- Closes the underside of a swivelling two-wheel drive unit and keeps its axle in place.
- Datum: swivel axis; axle along x at height 10 above the floor, mm.
- The carrier above ends at height 10: a cup 37 across with flats at x ±11.25, walls 1.4, and the upper half of each axle bearing.
- Axle 2.5 across. Its bevel gear lies from x 3.6 to 8.8 and reaches 6.3 from the axle's centre.
- Two spring hooks hang from the carrier at y ±12.3 (outer face), 7 wide. Their barbs stand 0.7 outward, with backs at height 3.9.
- A locating peg, 2.8 across, hangs at (-7.8, 9) down to height 7.
- Wheel hubs turn at x ±11.5.
- Worst downward push from the axle: 6 N, when it stalls off the floor.
- Hair and grit around it; must clear the floor.
- 200,000 a year.

On the floor the axle presses upward into the carrier, so this piece carries little unless the robot is lifted. ABS is enough, and it moulds with a straight pull.

It is a shallow cup that continues the carrier's outline from height 10 down to 4, with 1.4 walls and a 1.3 floor. Each flat side has half a bearing of 2.7 for the axle.

The gear reaches down to 10 - 6.3 = 3.7, below the cup's floor. Lowering the whole cup would cost ground clearance everywhere, so only a bulge 11.7 wide goes down, to height 2. Its inside is at 3.1, 0.6 clear of the teeth.

Two windows, 8.4 wide, let the hooks through. They flare upward to lead the hooks in, and the barbs catch 0.6 under the outer edge with 0.1 of slack. A boss with a 3 mm hole takes the peg, which places the cover. The cover fits only one way round, with the bulge under the gear, but that is the gear's doing: with the cover turned about, the peg hangs free in the cup, while the gear meets the floor and keeps the cover 5.3 - 3.7 = 1.6 from closing, so the hooks can't catch.

The part in FreeCAD (millimetres):

```python
"""Carrier cover."""

import math
import FreeCAD as App
import Part
from FreeCAD import Vector

SIDES = (-1, 1)


def lean(height, draft=1.0):
    """How far a wall with this draft moves over that height."""
    return height * math.tan(math.radians(draft))


THIN = 1.4
DRAFT = 1.0
RIB_DRAFT = 0.6
SINK = 0.2  # how far a feature is drawn into the wall that it grows from
PLAY = 0.2
STOUT_D = 2.5
STOUT_RUN_D = STOUT_D + PLAY
WHEEL_D = 20
AXLE_Z = WHEEL_D / 2
CARRIER_D, CARRIER_W, COVER_Z, BULGE_Z, BULGE_W = 37, 22.5, 4, 2, 11.7
WINDOW_Y = (9.3, 12.4)
WINDOW_W = 8.4
PEG, PEG_D = (-7.8, 9), 3


def rectangle(xs, ys, z, corner=0):
    """A rectangular wire at height z, with rounded corners if wanted."""
    (x0, x1), (y0, y1) = xs, ys
    if not corner:
        points = [Vector(x0, y0, z), Vector(x1, y0, z), Vector(x1, y1, z), Vector(x0, y1, z)]
        return Part.makePolygon(points + points[:1])
    centres = [
        (x0 + corner, y0 + corner, 180),
        (x1 - corner, y0 + corner, 270),
        (x1 - corner, y1 - corner, 0),
        (x0 + corner, y1 - corner, 90),
    ]
    arcs = [Part.makeCircle(corner, Vector(x, y, z), Vector(0, 0, 1), a, a + 90) for x, y, a in centres]
    edges = []
    for arc, following in zip(arcs, arcs[1:] + arcs[:1]):
        start = arc.valueAt(arc.LastParameter)
        end = following.valueAt(following.FirstParameter)
        edges += [arc, Part.LineSegment(start, end).toShape()]
    return Part.Wire(edges)


def block(xs, ys, z0, z1, draft=DRAFT, corner=0):
    """A rectangular prism over the spans xs and ys. It narrows from z0 to z1 by the draft, or widens by a negative one."""
    xs, ys = sorted(xs), sorted(ys)
    d = lean(abs(z1 - z0), draft)
    start = rectangle(xs, ys, z0, corner)
    end = rectangle((xs[0] + d, xs[1] - d), (ys[0] + d, ys[1] - d), z1, corner - d if corner else 0)
    return Part.makeLoft([start, end], True, True)


def post(d, z0, z1, draft=RIB_DRAFT, at=(0, 0)):
    """A round boss or hole, d across at z0."""
    height = abs(z1 - z0)
    way = Vector(0, 0, math.copysign(1, z1 - z0))
    return Part.makeCone(d / 2, d / 2 - lean(height, draft), height, Vector(at[0], at[1], z0), way)


def span(width, middle=0):
    return middle - width / 2, middle + width / 2


def flatted(d, flats, z0, z1):
    """A drafted round prism with two flats, which lie along y."""
    return post(d, z0, z1, DRAFT).common(block(span(flats), span(2 * d), z0, z1))


def carrier_half(outside, inside):
    """A cup from the axle's height to those heights, with half a bearing in each flat side."""
    cup = flatted(CARRIER_D, CARRIER_W, AXLE_Z, outside)
    cup = cup.cut(flatted(CARRIER_D - 2 * THIN, CARRIER_W - 2 * THIN, AXLE_Z, inside))
    bearing = Part.makeCylinder(STOUT_RUN_D / 2, 2 * CARRIER_W, Vector(-CARRIER_W, 0, AXLE_Z), Vector(1, 0, 0))
    return cup.cut(bearing)


def round_bottom(shape, radius):
    """Fillets the edges of the lowest face."""
    solid = shape.Solids[0]
    bottom = min(solid.Faces, key=lambda f: f.CenterOfMass.z)
    return solid.makeFillet(radius, bottom.Edges)


def make_carrier_cover():
    floor, side = COVER_Z + 1.3, CARRIER_W / 2 - lean(AXLE_Z - COVER_Z)
    cover = round_bottom(carrier_half(COVER_Z, floor), 0.4)
    # Bulge under the axle's gear
    bulge = block((0, side), span(BULGE_W), COVER_Z + 0.6, BULGE_Z, corner=0.6)
    cover = cover.fuse(round_bottom(bulge, 0.4)).removeSplitter()
    cover = cover.cut(block((1.3, side - THIN), span(BULGE_W - 2.3), floor, BULGE_Z + 1.1))
    for s in SIDES:
        cover = cover.cut(block(span(WINDOW_W), [s * y for y in WINDOW_Y], COVER_Z, floor, -8))
    cover = cover.fuse(post(PEG_D + 2.2, AXLE_Z, floor - SINK, -RIB_DRAFT, PEG)).removeSplitter()
    cover = cover.cut(post(PEG_D, AXLE_Z, COVER_Z, at=PEG))
    return cover.removeSplitter()


result = make_carrier_cover()
Part.show(result)
```
